- Clamps a pair of bearings by their outer rings inside a turning rotor, and carries an encoder's glass disc and a ring magnet.
- Heights from the motor's mounting face:
  - Bearing outer rings: 62 mm outside, 53.5 mm inside, lower face at 40 mm. The pair may be 0.5 mm narrow. The inner rings stand still.
  - Rotor: face at 37.5 mm, six M2.5 threads on a 67 mm circle. Below it, a chamber of 75 mm. Above it, the bearings' bore of 62 mm K6, up to a shoulder.
  - Fixed tube through the middle: 42 mm.
  - Glass disc: 60 x 49 x 1 mm, lower face at 31.8 mm, centred optically while bonding.
  - Ring magnet: 48 x 44 x 2.5 mm, lower face level with the disc's.
  - Fixed read heads: top at 30.1 mm.
- Clamping force about 6.5 kN; speed up to 600 rpm.
- Yearly need: 1,500.

One turned piece of C45, counterbored and blackened, does both jobs, so the disc is tied directly to the bearings.

A pilot of 61.97 mm enters the bearing bore and presses on the outer ring. Its end is recessed by 1 mm inside 56 mm. The body stops 0.7 mm short of the rotor's face. Even a pair that is 0.5 mm narrow is clamped before the faces meet, so no shims are needed.

The 74 mm body is 4.5 mm thick. Counterbores 2.6 mm deep hide the screw heads from the read heads. The disc's seat is 60.4 mm wide, which leaves 0.2 mm a side to centre it. It is 0.5 mm deep, so the disc stands 0.5 mm out of the body. The magnet's seat has only 0.05 mm of play a side, as turn counting needs no fine centring. The 44 mm hole clears the tube by 1 mm.

The model, in build123d:

```python
"""Disc hub. It clamps the bearings' outer rings against the rotor's shoulder, and carries code disc and count magnet."""

from math import cos, radians, sin
from build123d import *

FINE_EDGE = 0.3
FIT = 0.03
CLEAR = {2.5: 2.9, 3: 3.4, 4: 4.5}
COUNTERBORE = {2.5: 5, 3: 6, 4: 8}
TUBE_D = 42
BEARING_OD = 62
BEARING_Z = 40
BEARING_EDGE = 1
CLAMP_GAP = 0.7  # the disc hub bears on the outer ring alone, even on a pair that is 0.5 narrow
HUB_BORE = 56
CHAMBER_Z = 37.5
TUBE_CLEAR_D = TUBE_D + 2
DISC_HUB_D, DISC_HUB_Z = 74, 32.3
DISC_PCD, DISC_SCREWS, DISC_SINK = 67, 6, 2.6  # M2.5
DISC_D = 60
DISC_T = 1
DISC_Z = 31.8
DISC_PLAY = 0.4
COUNT_D, COUNT_T, COUNT_PLAY = 48, 2.5, 0.1


def polar(r, angle):
    return r * cos(radians(angle)), r * sin(radians(angle))


def circle_of(pcd, count, start=0):
    return [polar(pcd / 2, start + 360 * k / count) for k in range(count)]


DISC_AT = circle_of(DISC_PCD, DISC_SCREWS)


def half_section(foot_z, *corners):
    """Half the section of a round piece, from (diameter, height) corners; the piece's origin lies at foot_z."""
    with BuildSketch(Plane.XZ) as section:
        Polygon(*[(d / 2, z - foot_z) for d, z in corners], align=None)
    return section.sketch


def rims(piece, foot_z, *corners):
    """The circular edges at these (diameter, height) corners."""
    return [e for e in piece.edges().filter_by(GeomType.CIRCLE) for d, z in corners
            if abs(2 * e.radius - d) < 1e-3 and abs(e.arc_center.Z + foot_z - z) < 1e-3]


def from_below(points, z):
    return Locations(*[Location((x, y, z), (180, 0, 0)) for x, y in points])


pilot, back = BEARING_OD - FIT, CHAMBER_Z - CLAMP_GAP
disc_seat, magnet_seat = DISC_D + DISC_PLAY, COUNT_D + COUNT_PLAY
with BuildPart() as hub:
    revolve(half_section(
        DISC_HUB_Z, (disc_seat, DISC_HUB_Z), (DISC_HUB_D, DISC_HUB_Z), (DISC_HUB_D, back), (pilot, back), (pilot, BEARING_Z),
        (HUB_BORE, BEARING_Z), (HUB_BORE, BEARING_Z - BEARING_EDGE), (TUBE_CLEAR_D, BEARING_Z - BEARING_EDGE), (TUBE_CLEAR_D, DISC_Z + COUNT_T),
        (magnet_seat, DISC_Z + COUNT_T), (magnet_seat, DISC_Z + DISC_T), (disc_seat, DISC_Z + DISC_T)), Axis.Z)
    chamfer(rims(hub, DISC_HUB_Z, (pilot, BEARING_Z), (DISC_HUB_D, back), (DISC_HUB_D, DISC_HUB_Z), (magnet_seat, DISC_Z + DISC_T)), FINE_EDGE)
    with from_below(DISC_AT, 0):
        CounterBoreHole(CLEAR[2.5] / 2, COUNTERBORE[2.5] / 2, DISC_SINK)

result = hub.part
```
